We need the lower front panel of a pipette handle, through which the user reads the volume and reaches the lock. All heights are above the tip's point, all distances from the plunger's axis.

- It fills an opening 14 mm wide from 142 mm up to the next panel at 196 mm, flush with a cone of 13 mm radius at 142 mm that grows 0.01 mm per mm.
- The handle's wall beside the opening is 1.55 mm thick. Chassis flats lie 7.1 mm in front of the axis, at 150 to 152 and 181 to 183 mm.
- It carries a clear polycarbonate pane, 7.3 x 22.9 mm with rounded corners, centred at 163.5 mm. The pane has a flange of 9.4 x 25 mm behind.
- A lock knob 8 mm wide stands through it from 185.5 to 192 mm and slides up 4 mm.
- No working loads. Steam at 121 °C, wiping with ethanol.
- 60,000 a year.

The pane is polycarbonate, so the bezel is black PC too: the two can be welded by ultrasound without glue or clips. Repeated steaming weakens PC, which is acceptable here because the part carries no load.

It is injection moulded, 1.6 mm thick and 13.9 mm wide, which leaves 0.05 mm on each side. Two rails run the full height behind the skin. They reach 0.9 mm behind the handle's edges, and their backs lie 0.1 mm in front of the chassis flats, so the bezel can move neither out nor in.

The window opening is 7.4 x 23 mm. The knob's opening is 8.3 mm wide and open at the top, so the knob can slide in from above and the next panel closes it. The gate is on a rail, out of sight.

The part in CadQuery (millimetres):

```python
"""Bezel."""

import cadquery as cq

PLAY = 0.1
FOOT_Z = 142
TOP_Z = 242
FRONT_R, FRONT_LEAN, PANEL_WALL = 13, 0.01, 1.6
STRIP_W, SEAM_Z = 14, 196
RAIL_IN, RAIL_OUT, RAIL_Y = 5.6, 7.9, -7.2
WINDOW_W, WINDOW_H, WINDOW_Z = 7.4, 23, 163.5
KNOB_W = 8
KNOB_Z = 185.5


def front_r(z):
    return FRONT_R + FRONT_LEAN * (z - FOOT_Z)


def front_cone(depth=0):
    """The cone on which the front strip lies, or one `depth` under it."""
    return (
        cq.Workplane("XZ")
        .polyline([
            (0, FOOT_Z),
            (FRONT_R - depth, FOOT_Z),
            (front_r(TOP_Z + 1) - depth, TOP_Z + 1),
            (0, TOP_Z + 1),
        ])
        .close()
        .revolve(360, (0, 0, 0), (0, 1, 0))
    )


def rounded_prism(width, height, z, depth=20, corner=1.2):
    return (
        cq.Workplane("XZ", origin=(0, 0, z))
        .rect(width, height)
        .extrude(depth)
        .edges("|Y")
        .fillet(corner)
    )


def panel(z0, z1):
    """A length of the front strip, with the rails that slide in behind the handle's edges."""
    rails = (
        cq.Workplane("XY", origin=(0, 0, z0))
        .polyline([
            (RAIL_OUT, RAIL_Y),
            (RAIL_IN, RAIL_Y),
            (RAIL_IN - PLAY, -13),
            (RAIL_OUT + PLAY, -13),
        ])
        .close()
        .extrude(z1 - z0)
        .mirror("YZ", union=True)
        .intersect(front_cone(PANEL_WALL))
    )
    return (
        cq.Workplane("XY", origin=(0, (RAIL_Y - 20) / 2, z0))
        .rect(STRIP_W - PLAY, RAIL_Y + 20)
        .extrude(z1 - z0)
        .intersect(front_cone())
        .cut(front_cone(PANEL_WALL))
        .union(rails)
    )


result = (
    panel(FOOT_Z, SEAM_Z - PLAY)
    .cut(rounded_prism(WINDOW_W, WINDOW_H, WINDOW_Z))
    .cut(rounded_prism(KNOB_W + 0.3, 20, KNOB_Z + 9.8))
)
```
